A dispensing robot's work table stands on two risers that lift it over a fixed dust cover, so 600 are made a year. Each riser stands on a 6 mm saddle plate, centred 75 mm from the axis of travel and 5 mm in from the saddle's edge; the cover's flank is 66 mm from that axis, and its screw heads reach 22.2 mm above the saddle. Along the travel from the riser's middle, the saddle has M4 threads at ±42 mm and the table is held by M5 screws from above at ±30 mm, which reach 9.2 mm below its underside; the saddle can't be reached from below, and with the load right above it a riser may carry 110 N.

All screws have to go in from above, and that shapes the riser. It is a bar of 6061-T6, 100 x 10 x 27 mm, milled from flat stock and drilled standing on its edge. The 27 mm height leaves 4.8 mm between the cover's screw heads and the table. The 10 mm thickness ends flush with the saddle's edge and leaves 4 mm to the cover.

M4 x 25 screws hold the riser down. Their heads sit in counterbores 7.5 mm deep, so they lie 3.5 mm below the table, and the screw's tip uses 5.5 mm of the 6 mm saddle. The counterbores are 7.6 mm wide and leave only 1.2 mm of wall on each side. The seat below them is solid, so that wall carries no screw load.

The table's M5 threads are 11 mm deep and lie 12 mm further in. The 110 N load is slight for this section.

The part in FreeCAD (millimetres):

```python
"""Riser."""

import FreeCAD as App
import Part
from FreeCAD import Vector

Z = Vector(0, 0, 1)


def both(size, about=0):
    return about - size, about + size


G14 = 13.16  # ISO 228 G1/4
PITCH = {3: 0.5, 4: 0.7, 5: 0.8, 6: 1, 7: 0.75, 8: 1.25, 10: 1.5, 12: 1, G14: 1.337, 16: 1, 22: 1, 40: 1.5}
CLEAR = {3: 3.4, 4: 4.5, 5: 5.5, 6: 6.6}
COUNTERBORE = {3: (6.2, 3), 4: (7.6, 4.2), 5: (9.5, 5.2)}  # diameter, depth
DRILL_POINT = 0.3  # length of a 118 degree point, in diameters
SADDLE_L = 100
RISER_T = 10
RISER_H = 27
RISER_SCREW_U = 42
RISER_SCREW_SEAT = 19.5
TABLE_SCREW_U = 30


def block(xs, ys, zs):
    """A box between two values on each axis."""
    return Part.makeBox(xs[1] - xs[0], ys[1] - ys[0], zs[1] - zs[0], Vector(xs[0], ys[0], zs[0]))


def tapped(m, point, way, depth):
    """Blind threads; the core hole runs two pitches deeper."""
    core, end = m - PITCH[m], depth + 2 * PITCH[m]
    thread = Part.makeCylinder(m / 2, depth, point, way)
    drill = Part.makeCylinder(core / 2, end, point, way)
    tip = Part.makeCone(core / 2, 0, DRILL_POINT * core, point + way * end, way)
    return thread.multiFuse([drill, tip])


def counterbored(m, point, way, through, depth=None):
    d, depth = COUNTERBORE[m][0], depth or COUNTERBORE[m][1]
    head = Part.makeCylinder(d / 2, depth, point, way)
    return head.fuse(Part.makeCylinder(CLEAR[m] / 2, through, point, way))


riser = block(both(SADDLE_L / 2), both(RISER_T / 2), (0, RISER_H))
for x in both(RISER_SCREW_U):
    riser = riser.cut(counterbored(4, Vector(x, 0, RISER_H), -Z, RISER_H, RISER_H - RISER_SCREW_SEAT))
for x in both(TABLE_SCREW_U):
    riser = riser.cut(tapped(5, Vector(x, 0, RISER_H), -Z, 11))

result = riser.removeSplitter()
Part.show(result)
```
